Every wheel of a robotic mower turns on a motor hub, and this is the hub's rotating housing. Each mower has four, 12,000 a year; front and rear must use the same part.

Datum: the hub's axis and the joint with its lid. Depths run outward.

- Lid: 94.4 mm spigot, five M3 screws on a 107 mm circle, O-ring 96 x 1.5 against the joint.
- Motor rotor inside: 88 mm across, to a depth of 19.3 mm.
- Ring gear: 94.06 mm outside over its knurled rim, pressed in from 22.3 to 34 mm, torque up to 12 N m.
- End bearing 6800 (10 x 19 x 5) from 39 to 44 mm, where the fixed axle ends.
- Wheels seat at 44.5 mm on five M4 screws, on a circle of 83 mm in front and 96 mm behind. Their centre hole is 26.2 mm.
- Wheel load 225 N with shock.
- Hosed down; no water may enter.

At 12,000 a year a die pays for itself, and A380 gives a tight, stiff cup that also leads the motor's heat out. The walls and floor are 3.3 to 3.9 mm, and the boss's closed end is 3 mm. Under the points of the M4 holes 1.2 mm is left, so these must not be drilled deeper.

Bearing seat and gear seat must share one axis, so both are bored in one chucking. The mouth is 94.6 mm, and the bore narrows to 94.0 mm only at the gear's seat. The ring gear therefore slides most of the way and is pressed over its last 12 mm. There 12 N m makes 12 / 0.047 = 255 N round the rim.

The outer end is closed, so the lid's joint is the only large one to seal. A boss of about 26 mm surrounds the end bearing and centres the wheel.

Five pads run up the outside to the wheel's seat. Each has two M4 threads, one on either circle, so the same shell fits front and rear. Five lugs between them take the lid's screws.

CAD program (CadQuery, mm):

```python
"""Hub shell. z runs outward along the hub's axis; the joint with the lid lies at z = 3, so a depth from the joint is z - 3."""

import math
import cadquery as cq

CAST_DRAFT = 1.5
PITCH = {3: 0.5, 4: 0.7}
LEAD_IN = 0.6
FRONT_SCREWS, REAR_SCREWS = 41.5, 48
WHEEL_SCREWS = 5
PAD_TOP = 47.5
HUB_R, HUB_BORE, HUB_FLANGE_R, HUB_SCREW_R = 50.5, 94, 58, 53.5
HUB_LID, HUB_FLOOR, HUB_BOSS_TOP = 3, 37, 50
GEARS_Z = 25.3
END_BEARING_Z = 42
BEARING_GRIP = 0.01
HUB_MOUTH = 94.6
UP, DOWN = (0, 0, 1), (0, 0, -1)


def pad(x0, x1, width, height, draft, radius):
    """A rounded rectangle raised from the joint, narrowing by the draft."""
    outline = cq.Sketch().rect(x1 - x0, width).vertices().fillet(radius)
    return (
        cq.Workplane("XY", origin=((x0 + x1) / 2, 0, HUB_LID))
        .placeSketch(outline)
        .extrude(height, taper=draft)
    )


def turned(profile):
    """An (r, z) profile revolved about z."""
    return cq.Workplane("XZ").polyline(profile).close().revolve(360, (0, 0, 0), (0, 1, 0))


def tapped(d, depth, radius, start, z, way, point=140):
    """What the tools take out for a ring of five tapped holes, each ending in the drill's point."""
    r, core = d / 2, (d - PITCH[d]) / 2
    deep = depth + 1.6 * PITCH[d]  # how deep the drill's full diameter goes
    tip = deep + core / math.tan(math.radians(point / 2))
    hole = turned([(0, -2), (r, -2), (r, depth), (core, depth), (core, deep), (0, tip)]).val()
    return (
        cq.Workplane(cq.Plane(origin=(0, 0, z), xDir=(1, 0, 0), normal=way))
        .polarArray(radius, start, 360, 5)
        .eachpoint(lambda loc: hole.moved(loc))
    )


AXLE_TIP = END_BEARING_Z + 5
SHELL_BORES = [
    (HUB_MOUTH / 2 + 0.3, HUB_LID),
    (HUB_MOUTH / 2, HUB_LID + 0.5),
    (HUB_MOUTH / 2, GEARS_Z - 1),
    (HUB_BORE / 2, GEARS_Z),  # the ring gear grips only at its seat
    (HUB_BORE / 2, HUB_FLOOR),
    (9.5 + LEAD_IN, HUB_FLOOR),
    (9.5 - BEARING_GRIP / 2, HUB_FLOOR + LEAD_IN),
    (9.5 - BEARING_GRIP / 2, AXLE_TIP),
]


def hub_shell_casting():
    top = HUB_FLOOR + 3.5
    shell = turned([
        (46.6, HUB_LID),
        (51.2, HUB_LID),
        (HUB_R - 0.2, top - 1.5),
        (HUB_R - 1.7, top),
        (14.4, top),
        (13, top + 1.4),
        (12.8, HUB_BOSS_TOP + 1),
        (0, HUB_BOSS_TOP + 1),
        (0, AXLE_TIP + 1),
        (7.4, AXLE_TIP + 1),
        (7.5, AXLE_TIP - 0.4),
        (8.7, AXLE_TIP - 0.4),
        (9.1, HUB_FLOOR - 0.4),
        (45.7, HUB_FLOOR - 0.4),
    ])
    wheel_pad = pad(37, 52.6, 9, PAD_TOP - HUB_LID, 0.8, 3)
    lid_pad = pad(48.5, HUB_FLANGE_R, 9, 8, CAST_DRAFT, 3.5)
    for k in range(WHEEL_SCREWS):
        shell = shell.union(wheel_pad.rotate((0, 0, 0), (0, 0, 1), k * 72))
        shell = shell.union(lid_pad.rotate((0, 0, 0), (0, 0, 1), 36 + k * 72))
    return shell


def make_hub_shell():
    return (
        hub_shell_casting()
        .cut(turned([(0, HUB_LID), *SHELL_BORES, (0, AXLE_TIP)]))
        .cut(tapped(4, 7.6, FRONT_SCREWS, 0, PAD_TOP, DOWN))
        .cut(tapped(4, 7.6, REAR_SCREWS, 0, PAD_TOP, DOWN))
        .cut(tapped(3, 9.5, HUB_SCREW_R, 36, HUB_LID, UP))
    )


result = make_hub_shell()
```
